- Fixed half of a lid hinge on a steel box; 3,000 a year.
- Datum: hinge axis, middle of the hinge's width.
- It mounts on a flat panel whose outer face is 6.7 mm inward from the axis. Flanges 1 mm proud of the panel leave 68 mm between them.
- The panel has three 6 mm holes, 7 mm below the axis, at 0 and ±26 along it. The joint is made through them from inside the box.
- The lid's half has two knuckles, each 12.6 wide, centred at ±13.
- The pin is 4 mm. The assembled hinge gets a 70 micron coat and must still turn through 207°.
- The pin pulls up with 100 N when the box is carried and pushes down with 180 N when the locked lid is forced by its handle.

The leaf must bridge from a panel to an axis 6.7 mm outside it. One strip of 1.5 mm DC01 does that: laser cut, cranked outward by 55 degrees, then curled through 265 degrees to a 4.4 mm bore. The 0.4 mm over the pin is room for the coat.

It is 64.6 mm wide, which fits between the flanges. Two notches leave three knuckles of 12.6 mm, with 0.4 mm to each neighbour. The flat hangs 12 mm below the axis and covers the three holes with 2 mm to spare, so plug welds can fuse onto it.

The sheet's middle is 5.95 mm from the axis. With 180 N shared evenly, 1,070 N·mm over three necks (14.2 mm³) is about 75 MPa. Sharing won't be even, so the hinge needs a load test.

The model, in CadQuery:

```python
"""Body leaf."""

import math
import cadquery as cq

T = 1  # shell, end panels and lid
T_FITTING = 1.5  # hinge leaves and backing strip
LENGTH = 244
PANEL_X = LENGTH / 2 - T  # outer face of the end panels
PIN_D = 4
BORE_R = PIN_D / 2 + 0.2  # room for the coat
KNUCKLE_R = BORE_R + T_FITTING
HINGE_X = -LENGTH / 2 - KNUCKLE_R - 2
KNUCKLE_PITCH, KNUCKLE_PLAY = 13, 0.4
HINGE_W = 5 * KNUCKLE_PITCH - KNUCKLE_PLAY
CURL = 265  # degrees
CRANK, CRANK_R = 55, 1.5  # the leaves lean out to their knuckles: angle and inside radius
BODY_LEAF = (-PANEL_X - T_FITTING / 2 - HINGE_X, 12, 4, 2)


def polar(radius, angle, centre=(0, 0)):
    """The point at an angle in degrees on a circle."""
    a = math.radians(angle)
    return centre[0] + radius * math.cos(a), centre[1] + radius * math.sin(a)


def crank_centre(x):
    """The centre of the crank's bend, for a leaf with its middle plane at x."""
    middle = BORE_R + T_FITTING / 2
    bend_r = CRANK_R + T_FITTING / 2
    cos, sin = math.cos(math.radians(CRANK)), math.sin(math.radians(CRANK))
    corner = (middle - x * cos) / sin
    return x - bend_r, corner - bend_r * math.tan(math.radians(CRANK / 2))


def hinge_leaf(x, length, root, notches):
    """A leaf that hangs from its knuckles, about the y axis."""
    bend = crank_centre(x)
    outer_r = CRANK_R + T_FITTING
    curl_middle, curl_end = CRANK + CURL / 2, CRANK + CURL
    leaf = (
        cq.Workplane("XZ")
        .moveTo(x + T_FITTING / 2, -length)
        .lineTo(*polar(outer_r, 0, bend))
        .threePointArc(polar(outer_r, CRANK / 2, bend), polar(outer_r, CRANK, bend))
        .lineTo(*polar(KNUCKLE_R, CRANK))
        .threePointArc(polar(KNUCKLE_R, curl_middle), polar(KNUCKLE_R, curl_end))
        .lineTo(*polar(BORE_R, curl_end))
        .threePointArc(polar(BORE_R, curl_middle), polar(BORE_R, CRANK))
        .lineTo(*polar(CRANK_R, CRANK, bend))
        .threePointArc(polar(CRANK_R, CRANK / 2, bend), polar(CRANK_R, 0, bend))
        .lineTo(x - T_FITTING / 2, -length)
        .close()
        .extrude(HINGE_W / 2, both=True)
    )
    gaps = (
        cq.Workplane("XY", origin=(0, 0, -root))
        .rarray(1, 2 * KNUCKLE_PITCH, 1, notches)
        .box(4 * KNUCKLE_R, KNUCKLE_PITCH + KNUCKLE_PLAY, 4 * KNUCKLE_R, centered=(True, True, False))
    )
    return leaf.cut(gaps)


result = hinge_leaf(*BODY_LEAF)
```
